The front bearing of a servo motor locates the shaft, so its outer ring has to be held in the front shield from behind. 5,000 motors a year, one each.

Measure from the bearing's rear face, rearward positive. The outer ring is 72 mm outside and about 60 mm inside. It lies in a 72 mm bore whose rim ends at +1.7 mm. Four M5 screws come from the front through the shield on an 83 mm circle. Their ends reach +8.5 mm. They are tightened on the bench, where the shield is still open behind. A 44 mm shaft collar turns in the middle.

The shaft can push rearward with 400 N. The part must bear on the ring and never on the shield. There is free room of 120 mm diameter and 20 mm length. It is dry inside, near 100 °C.

The screws come from the front and end at +8.5 mm. Behind a 2 mm pilot, M5 nuts 4.7 mm high would leave only 1.8 mm for the flange, so this part has to be their nut. C45 gives sound M5 threads in a 7 mm flange, of which the screws use 6.5 mm. It is turned from tube, tapped and zinc plated.

A pilot 2 mm long enters the shield's bore behind the bearing and presses on the outer ring. The bore's rim ends at 1.7 mm, so 0.3 mm stays open under the flange and all of the clamping goes into the ring. At 71.9 mm the pilot has 0.1 mm of play, which centres the part during assembly.

The 62 mm bore bears on the outer ring only and leaves 9 mm round the shaft's collar. With a 94 mm outside, about 3 mm of metal remains beyond each thread. The 400 N is 100 N per screw, little beside their preload.

The model, in FreeCAD:

```python
"""Bearing retainer."""

import FreeCAD as App
import Part
from FreeCAD import Vector

HUB_PCD = 83
HUB_SCREW = 5
FRONT_BEARING = (35, 72, 17)
RETAINER_D, RETAINER_BORE, RETAINER_T = 94, 62, 7
RETAINER_PILOT_D, RETAINER_PILOT_L = FRONT_BEARING[1] - 0.1, 2  # enters the bearing's seat, and clamps the outer ring


def section(points):
    """Half a section (r, z), to be revolved about z."""
    corners = [Vector(r, 0, z) for r, z in points]
    return Part.Face(Part.makePolygon(corners + corners[:1]))


RETAINER_L = RETAINER_PILOT_L + RETAINER_T
RETAINER_RIM_PATH = [(RETAINER_PILOT_D / 2 - 0.4, 0), (RETAINER_PILOT_D / 2, 0.4), (RETAINER_PILOT_D / 2, RETAINER_PILOT_L), (RETAINER_D / 2 - 0.5, RETAINER_PILOT_L),
                     (RETAINER_D / 2, RETAINER_PILOT_L + 0.5), (RETAINER_D / 2, RETAINER_L)]
RETAINER_BORE_PATH = [(RETAINER_BORE / 2 + 0.5, 0), (RETAINER_BORE / 2, 0.5), (RETAINER_BORE / 2, RETAINER_L)]

retainer = section([*RETAINER_RIM_PATH, *reversed(RETAINER_BORE_PATH)]).revolve(Vector(0, 0, 0), Vector(0, 0, 1), 360)
for i in range(4):
    hole = Part.makeCylinder(HUB_SCREW / 2, RETAINER_L + 2, Vector(HUB_PCD / 2, 0, -1))
    hole.rotate(Vector(0, 0, 0), Vector(0, 0, 1), i * 90)
    retainer = retainer.cut(hole)

result = retainer
Part.show(result)
```
